- Job: the hinged lid of a pool-cleaning robot. It carries the pump tunnel and covers the filter.
- Datum: floor z = 0, robot's middle x = y = 0, y lengthwise.
- Chassis rim: 300 mm wide, 390 long at mid-width, ends hollow in plan; seam at z = 90, lip to z = 95.
- Tunnel: 134.4 wide at z = 168, underside at z = 156, open below for water; four 3.5 mm screws at (±46, ±115).
- Hinge: 4 mm pins at x = ±85, y = 208, z = 84, between brackets 14.8 apart.
- Latch button: 34 x 12 at z = 106, near end. Its spring's seat is screwed up at (±11, -165), z = 138.
- Stay pin: 4 mm, left wall, y = 156, z = 152.
- Filter hood: shoulder z = 99.7, top z = 120; must be held down.
- Two floats, 62 x 240 x 27, under the ceiling at x = ±107.
- Lifting: about 75 N at each end.
- Chlorinated water, sun; no trapped air.
- 20,000 a year.

This is a large open box with many fixings, so I injection mould it in ABS, black against the sun and parted at the seam, with 2.5 mm walls and 1 degree of draft. Side cores form the pin bores and the button's window.

The inside clears the chassis rim by 0.5 mm all round, and a 30 degree flare at the mouth leads it over the lip. A trough 135 mm wide takes the tunnel; an 80 x 208 mm opening in its floor passes the water.

Ribs do the rest. Some reach down to z = 99.7 and 120 and hold the filter on its seals. Others frame each float 20 mm deep and pinch it by up to 0.6 mm a side. Two 4 mm lugs stand at each hinge, and ribs behind them lead the lifting load up into the deck instead of bending the end wall. Small vents of four holes each in the deck let air out. Those at (±143, ±116) alone would leave some behind: on each side the float's frame, the side wall and the hold-down ribs at y = ±60 shut in about 24 cm³ under the deck, and the frame and the two ribs at each hinge about 6 cm³ more. So each of these pockets has a vent of its own, at (±143, 0) and (±85, 125).

The model, in build123d:

```python
"""Upper shell."""

import functools
import math
from build123d import *

WALL = 2.5
DRAFT = 1
RIB_DRAFT, PIN_DRAFT = 0.6, 0.55
RIB = 1.7  # at its tip
PILOT = {2.9: 2.3, 3.5: 2.8, 4.2: 3.3}  # for thread-forming screws
CLEAR = {2.9: 3.2, 3.5: 3.8, 4.2: 4.5}
BOSS = {2.9: 6.4, 3.5: 7.2, 4.2: 9}
SEAM, DECK = 90, 175
SHELL_HALF, SHELL_END, SHELL_R, SHELL_EDGE = 153, 198, 75, 3
HOLLOW_R = 1160  # both ends are hollow in plan
DECK_VENT = (143, 116)
POCKET_VENTS = ((143, 0), (85, 125))  # over the pockets beside the floats and between the hinges' ribs
VENT_HOLE, VENT_PITCH = 2, 3.2
THROAT = (40, 104)  # half sizes of the opening under the pump
FLOAT_X = 107
FLOAT_W = 62
FLOAT_L = 240
FLOAT_POCKET, FLOAT_SQUEEZE = 20, 0.6
HOLD_DOWN_X, HOLD_DOWN_Y, LEAD_IN = 22, 60, 1.3
PUMP_Z = 220
ROOF, SILL = 268, 156
TUNNEL_FOOT = 70
TUNNEL_LEAN = 12
SHOULDER_R, SILL_R = 9, 12
TUNNEL_SCREW = (46, 115)
LIP_TOP = 95
FOAM_T = 4
FOAM_SQUEEZE = 1.3
THIN = 2
RIM = (139, 120)
BASKET_TOP = 95
GROOVE_TOP = BASKET_TOP + FOAM_T - FOAM_SQUEEZE
HOOD_SHOULDER = GROOVE_TOP + THIN
HOOD_TOP = 120
HINGE_X, HINGE_Y, HINGE_Z, HINGE_R = 85, 208, 84, 4.5  # within the wheels, which meet the pool's wall first
HINGE_HALF = 7
HINGE_LUG = 4
HINGE_PIN_D = 4
STAY_X = -143.5
STAY_TOP = (156, 152)
STAY_T = 4
LATCH_Z = 106
LATCH_Y = -191.5
BUTTON = (34, 12)
SEAT_TOP = 138
SEAT_SCREW = (11, -165)
CORNERS = [(1, 1), (-1, 1), (-1, -1), (1, -1)]
SIDES = [Rot(0, 0, 0), Rot(0, 0, 180)]
TO_X = Plane.YZ.location


def tan(angle):
    return math.tan(math.radians(angle))


def four(x, y):
    return [(a * x, b * y) for a, b in CORNERS]


def tapered(sketch, root, tip, draft=RIB_DRAFT):
    """The sketch stands at height root and narrows toward tip."""
    with BuildPart() as part:
        extrude(sketch, amount=abs(tip - root), dir=(0, 0, 1), taper=draft)
    solid = part.part if tip > root else part.part.mirror(Plane.XY)
    return solid.moved(Pos(0, 0, root))


def block(x0, x1, y0, y1, tip, root, draft=RIB_DRAFT, r=0):
    """A rib, pad or pocket of this size at its tip, which grows by its draft toward root."""
    grow = abs(tip - root) * tan(draft)
    with BuildSketch() as plan:
        with Locations(((x0 + x1) / 2, (y0 + y1) / 2)):
            Rectangle(abs(x1 - x0) + 2 * grow, abs(y1 - y0) + 2 * grow)
        if r:
            fillet(plan.vertices(), r + grow)
    return tapered(plan.sketch, root, tip, draft)


def turned(*points):
    """A section (r, z) turned about Z."""
    with BuildPart() as part:
        with BuildSketch(Plane.XZ):
            with BuildLine():
                Polyline(*points, close=True)
            make_face()
        revolve(axis=Axis.Z)
    return part.part


def post(d, tip, root, draft=RIB_DRAFT):
    """A boss or cored hole of diameter d at its tip."""
    return turned((0, tip), (d / 2, tip), (d / 2 + abs(tip - root) * tan(draft), root), (0, root))


def pin(d, z0, z1):
    return post(d, z0, z1, 0)


def pilot(screw, mouth, end):
    """A cored hole for a thread-forming screw, of its nominal size 5 deep."""
    return post(PILOT[screw] - 2 * (abs(end - mouth) - 5) * tan(PIN_DRAFT), end, mouth, PIN_DRAFT)


def prism(plane, points, start, end):
    """An outline on that plane, from start to end along its normal."""
    with BuildPart() as part:
        with BuildSketch(plane.offset(start)):
            with BuildLine():
                Polyline(*points, close=True)
            make_face()
        extrude(amount=end - start)
    return part.part


def waisted(x0, x1, z, reach=45):
    """A slice from x0 to x1 whose two faces are drafted both ways from a parting at z."""
    lean = reach * tan(RIB_DRAFT)
    return prism(Plane.XZ, [(x0, z), (x0 + lean, z - reach), (x1 - lean, z - reach), (x1, z), (x1 - lean, z + reach), (x0 + lean, z + reach)], -300, 300)


def hull(half, end, rim, crown, r=0):
    """The body's form, open at height rim and closed at crown, with round ends that are hollow in plan."""
    lean, over, out = abs(crown - rim) * tan(DRAFT), math.copysign(5, crown - rim), 5 * tan(DRAFT)
    centre = Axis((0, SHELL_END + HOLLOW_R, 0), (0, 0, 1))
    with BuildPart() as part:
        with BuildSketch(Plane.YZ) as side:
            with BuildLine():
                Polyline((-40, rim), (end, rim), (end - lean, crown), (-40, crown), close=True)
            make_face()
            if r:
                fillet(side.vertices().sort_by_distance((end, crown))[0], r)
        revolve(side.sketch.rotate(centre, -10), centre, 20)
        add(prism(Plane.XZ, [(-half - out, rim - over), (half + out, rim - over), (half - lean - out, crown + over), (lean + out - half, crown + over)], -300, 0), mode=Mode.INTERSECT)
        mirror(about=Plane.XZ)
    return part.part


def vent(z0, z1):
    """Four small holes round a cross, which let trapped air out."""
    with BuildPart() as part:
        with BuildSketch(Plane.XY.offset(z0)):
            with GridLocations(VENT_PITCH, VENT_PITCH, 2, 2):
                Rectangle(VENT_HOLE, VENT_HOLE)
        extrude(amount=z1 - z0)
    return part.part


def tunnel_section(inset):
    """The tunnel's rounded trapezoid about the pump axis, less inset all round."""
    low, high = SILL + inset, ROOF - inset
    foot, top = (TUNNEL_FOOT - (z - SILL) * tan(TUNNEL_LEAN) - inset * math.hypot(1, tan(TUNNEL_LEAN)) for z in (low, high))
    with BuildSketch() as section:
        Polygon((-foot, low - PUMP_Z), (foot, low - PUMP_Z), (top, high - PUMP_Z), (-top, high - PUMP_Z), align=None)
        fillet(section.vertices().group_by(Axis.Y)[-1], SHOULDER_R - inset)
        fillet(section.vertices().group_by(Axis.Y)[0], SILL_R - inset)
    return section.sketch


def trough(grow):
    """The bed of the tunnel in the deck."""
    half = tunnel_section(0).bounding_box().max.X + 0.3 + grow
    with BuildPart() as part:
        with BuildSketch(Plane.XZ) as section:
            Polygon((-half + 0.2, SILL - grow), (half - 0.2, SILL - grow), (half + 0.4, DECK + 10), (-half - 0.4, DECK + 10), align=None)
            fillet(section.vertices().group_by(Axis.Y)[0], SILL_R + grow)
        extrude(amount=SHELL_END + 20, both=True)
    return part.part


def cheek(x0, x1, points, rounded=()):
    """A drafted web across X at the seam, with some of its corners rounded about the hinge pin."""
    with BuildPart() as part:
        add(prism(Plane.YZ, points, x0 - 1, x1 + 1))
        for corner in rounded:
            fillet(part.edges().filter_by(Axis.X).sort_by_distance((x0, *corner))[0], HINGE_R - 0.3)
        add(waisted(x0, x1, SEAM), mode=Mode.INTERSECT)
    return part.part


def hinge_bore(d, x0, x1):
    return Pos(0, HINGE_Y, HINGE_Z) * TO_X * pin(d, x0, x1)


def stay_bore(at, reach=SHELL_HALF + 1):
    """The seat of a stay pin, from outside the left wall."""
    return Pos(0, *at) * TO_X * pin(HINGE_PIN_D - 0.08, -reach, STAY_X + 9)


def latch_window(half, z0, z1, inner):
    """An opening in the near end wall, from y = -inner outward."""
    return Plane.XZ.location * block(-half, half, z0, z1, inner, SHELL_END + 60, r=1)


BUTTON_WINDOW = (BUTTON[0] / 2 + 0.3, LATCH_Z - BUTTON[1] / 2 - 0.3, LATCH_Z + BUTTON[1] / 2 + 0.3, SHELL_END - 5)


@functools.cache
def make_upper_shell():
    under = DECK - WALL
    with BuildPart() as room:
        add(hull(SHELL_HALF - WALL, SHELL_END - WALL, SEAM, under, SHELL_R - WALL))
        add(trough(WALL), mode=Mode.SUBTRACT)
    with BuildPart() as inside:
        for side in SIDES:
            x0, x1, y = FLOAT_X - FLOAT_W / 2 + FLOAT_SQUEEZE, FLOAT_X + FLOAT_W / 2 - FLOAT_SQUEEZE, FLOAT_L / 2 - FLOAT_SQUEEZE
            add(side * block(x0 - RIB, x1 + RIB, -y - RIB, y + RIB, under - FLOAT_POCKET, under + 1))
            add(side * block(x0, x1, -y, y, under + 1, under - FLOAT_POCKET), mode=Mode.SUBTRACT)
            for way in (-1, 1):  # ribs that hold the filter down on its seals
                add(side * Pos(0, way * HOLD_DOWN_Y) * block(x1 + 1.6, SHELL_HALF, -0.7, 0.7, HOOD_SHOULDER, under + 1))
                add(side * Pos(way * HOLD_DOWN_X, 0) * block(-RIB / 2, RIB / 2, RIM[1] - 12, RIM[1] + 2, HOOD_TOP, SILL))
        for way in (-1, 1):  # the latch's stop ribs, and ribbed bosses for its spring seat
            add(block(way * 20, way * (20 + RIB), -SHELL_END, LATCH_Y - 0.2, LIP_TOP + 2, 135))
            add(Pos(way * SEAT_SCREW[0], SEAT_SCREW[1]) * post(BOSS[3.5], SEAT_TOP, DECK))
            add(Pos(way * SEAT_SCREW[0], 0) * block(-RIB / 2, RIB / 2, -SHELL_END, SEAT_SCREW[1], SEAT_TOP, DECK))
            add(Pos(way * SEAT_SCREW[0], SEAT_SCREW[1]) * pilot(3.5, SEAT_TOP, SEAT_TOP + 19.5), mode=Mode.SUBTRACT)
            for x in (way * (HINGE_X + k * (HINGE_HALF - HINGE_LUG / 2)) for k in (-1, 1)):  # ribs lead the hinge's load up into the deck
                knee = [(HINGE_Y, LIP_TOP + 2), (SHELL_END - 18, LIP_TOP + 2), (FLOAT_L / 2 + 1, under - FLOAT_POCKET), (FLOAT_L / 2, DECK), (HINGE_Y, DECK)]
                add(prism(Plane.YZ, knee, x - 3, x + 3) & block(x - 0.7, x + 0.7, 0, HINGE_Y, LIP_TOP + 2, DECK))
        x = STAY_X + STAY_T / 2 + 0.6  # with the wall, a fork for the stay
        add(block(x, x + WALL, STAY_TOP[0] - 7, SHELL_END, STAY_TOP[1] - 7, DECK))
    with BuildPart() as hinge:
        foot = [(HINGE_Y + way * (HINGE_R - 0.15), HINGE_Z - HINGE_R) for way in (-1, 1)]
        lug = [(SHELL_END - 5, SEAM), (HINGE_Y - HINGE_R, SEAM), *foot, (HINGE_Y + HINGE_R, SEAM), (HINGE_Y + HINGE_R - 0.1, SEAM + 3), (SHELL_END - 5, SEAM + 30)]
        for x in (-HINGE_X, HINGE_X):
            for x0 in (x - HINGE_HALF, x + HINGE_HALF - HINGE_LUG):
                add(cheek(x0, x0 + HINGE_LUG, lug, foot))
            add(hinge_bore(HINGE_PIN_D + 0.3, x - 20, x + 20), mode=Mode.SUBTRACT)
    with BuildPart() as shell:
        add(hull(SHELL_HALF, SHELL_END, SEAM, DECK, SHELL_R))
        fillet([e for e in shell.edges() if abs(e.center().X) > SHELL_HALF - 3 and e.center().Z > SEAM + 1], SHELL_EDGE)
        add(trough(0), mode=Mode.SUBTRACT)
        add(hinge.part)
        add(room.part.cut(inside.part), mode=Mode.SUBTRACT)
        mouth = hull(SHELL_HALF - WALL + LEAD_IN, SHELL_END - WALL + LEAD_IN, SEAM, DECK).faces().sort_by(Axis.Z)[0]
        add(tapered(Pos(0, 0, -SEAM) * mouth, SEAM, SEAM + 2.5, 30), mode=Mode.SUBTRACT)  # leads the rim over the chassis's lip
        add(block(-THROAT[0], THROAT[0], -THROAT[1], THROAT[1], SILL - 5, SILL + 1, r=10), mode=Mode.SUBTRACT)
        with Locations(*four(*TUNNEL_SCREW)):
            add(pin(CLEAR[3.5], SILL - 5, SILL + 1), mode=Mode.SUBTRACT)
        with Locations(*four(*DECK_VENT), *((way * x, y) for x, y in POCKET_VENTS for way in (-1, 1))):
            add(vent(under - 1, DECK + 1), mode=Mode.SUBTRACT)
        add(latch_window(*BUTTON_WINDOW), mode=Mode.SUBTRACT)
        add(stay_bore(STAY_TOP), mode=Mode.SUBTRACT)
    return shell.part


result = make_upper_shell()
```
